A slide of 59 g runs at up to 1.4 m/s and must be caught at each end of its travel, so 600 of these buffers are needed a year. A normal full-speed hit brings 0.058 J; a runaway under full motor force brings 0.19 J. The buffer is held in an aluminium pocket 6 mm wide, 7 mm high and 1.8 mm deep, with 1.6 mm corner radii. The slide strikes it with a plastic end 6 mm high, flat but for a 1 mm rounding at its lower edge, level with the pocket's centre. To save travel, first contact may come no more than 1.5 mm before the aluminium wall, and the slide should not reach that wall. It works indoors at 35 °C.

Rubber keeps its volume when it is squeezed, and that settles the size. The pad is 5 × 6 × 3 mm with 1.5 mm corners, or 84 mm³. The pocket holds 72 mm³, so some rubber always stays between slide and wall.

There is 0.5 mm free all round for the pad to bulge into. It stands 3 - 1.8 = 1.2 mm proud, inside the 1.5 mm allowed, and its 6 mm height matches the striking end.

A hard nitrile grade, 90 Shore A, is needed because the stopping distance is so short. I estimate that a full-speed hit squeezes it by 0.8 mm with 180 N; this is still to be tested.

A plain outline of constant thickness can be die-cut from 3 mm sheet, with no mould.

CAD program (CadQuery, mm):

```python
"""Stop pad."""

import cadquery as cq

PAD_W, PAD_H, PAD_T, PAD_R = 5, 6, 3, 1.5

pad = (
    cq.Workplane("XY")
    .rect(PAD_W, PAD_H)
    .extrude(PAD_T)
    .edges("|Z")
    .fillet(PAD_R)
)

result = pad
```
